Where a pressing carriage halts is set by a bar that a fitter slides along two shafts and locks by hand, from below. Design the bar.

Datum is the midpoint between the shafts' axes. The hardened shafts are 10 mm thick and lie 205 mm to each side. Between them, at the same height, runs a 12 mm cylinder tube. Its end cap, 15 mm square with 2 mm chamfers and an air fitting on top, must pass through when the bar is threaded on.

A shock absorber, M8 x 1, meets the carriage 17 mm below the datum, on the centre line. It pushes with 49 N on average; design for 155 N. An inductive switch looks for metal 66 to 86 mm from the middle, 5 to 13 mm below the datum. The bar must not slip or mark the shafts' running surface deeply. Four a year.

The bar spans 410 mm and is pushed in its middle. I cut it by laser from 10 mm aluminium 6061-T6, then drill and tap it in a jig and anodise it.

A notch 19 mm wide, open at the top, passes the cap, whose corners reach 9.3 mm from its axis, and the fitting above it. The bar is 23 mm high, which would leave only 4.5 mm under the notch. So an 80 mm wide lug drops to 32 mm below the axes and holds the shock absorber.

At 155 N the moment there is 155 x 410 / 4 = 15,900 N mm. Notch and thread leave 14.5 mm of height: 15,900 / (14.5 x 10² / 6) = 66 MPa, a quarter of yield.

The shaft holes are 10.2 mm, set 0.1 mm low. An M5 screw from below presses each shaft to the top of its hole, which brings the bar to the right height. The screws are stainless, softer than the hardened shafts, so they mark them little. The plain bar beside the lug is the switch's target.

The model, in CadQuery:

```python
"""Stop bar, drawn lying flat: on the machine its y points up, and its z runs along the shafts."""

import cadquery as cq

SIDES = (-1, 1)
SHAFT_D = 10
SHAFT_X = 205
STOP_BAR_L = 444
STOP_BAR_T = 10
STOP_BAR_HOLE = 10.2
STOP_BAR_EYES = [(s * SHAFT_X, (SHAFT_D - STOP_BAR_HOLE) / 2) for s in SIDES]  # the screws press the shafts to the top of these
STOP_BAR_ABOVE, STOP_BAR_BELOW, STOP_LUG_W, STOP_LUG_BELOW, STOP_NOTCH, STOP_BAR_R = 9, 14, 80, 32, 19, 2
STOP_DROP = 17


def stop_bar_outline():
    """The shafts' axes lie on y = 0; the notch passes the cylinder's tube."""
    return (
        cq.Sketch()
        .push([(0, (STOP_BAR_ABOVE - STOP_BAR_BELOW) / 2)])
        .rect(STOP_BAR_L, STOP_BAR_ABOVE + STOP_BAR_BELOW)
        .reset()
        .push([(0, (STOP_BAR_ABOVE - STOP_LUG_BELOW) / 2)])
        .rect(STOP_LUG_W, STOP_BAR_ABOVE + STOP_LUG_BELOW)
        .reset()
        .clean()
        .vertices()
        .fillet(STOP_BAR_R)
        .reset()
        .push([(0, STOP_BAR_ABOVE)])
        .slot(2 * STOP_BAR_ABOVE, STOP_NOTCH, angle=90, mode="s")
        .reset()
    )


bar = (
    cq.Workplane("XY")
    .placeSketch(stop_bar_outline())
    .extrude(STOP_BAR_T)
    .faces(">Z")
    .workplane(origin=(0, 0, 0))
    .pushPoints(STOP_BAR_EYES)
    .hole(STOP_BAR_HOLE)
    .pushPoints([(0, -STOP_DROP)])
    .hole(8)  # M8 x 1 for the damper
    .copyWorkplane(cq.Workplane("XZ", origin=(0, -STOP_BAR_BELOW, STOP_BAR_T / 2)))
    .pushPoints([(s * SHAFT_X, 0) for s in SIDES])
    .hole(5, STOP_BAR_BELOW)
)

result = bar
```
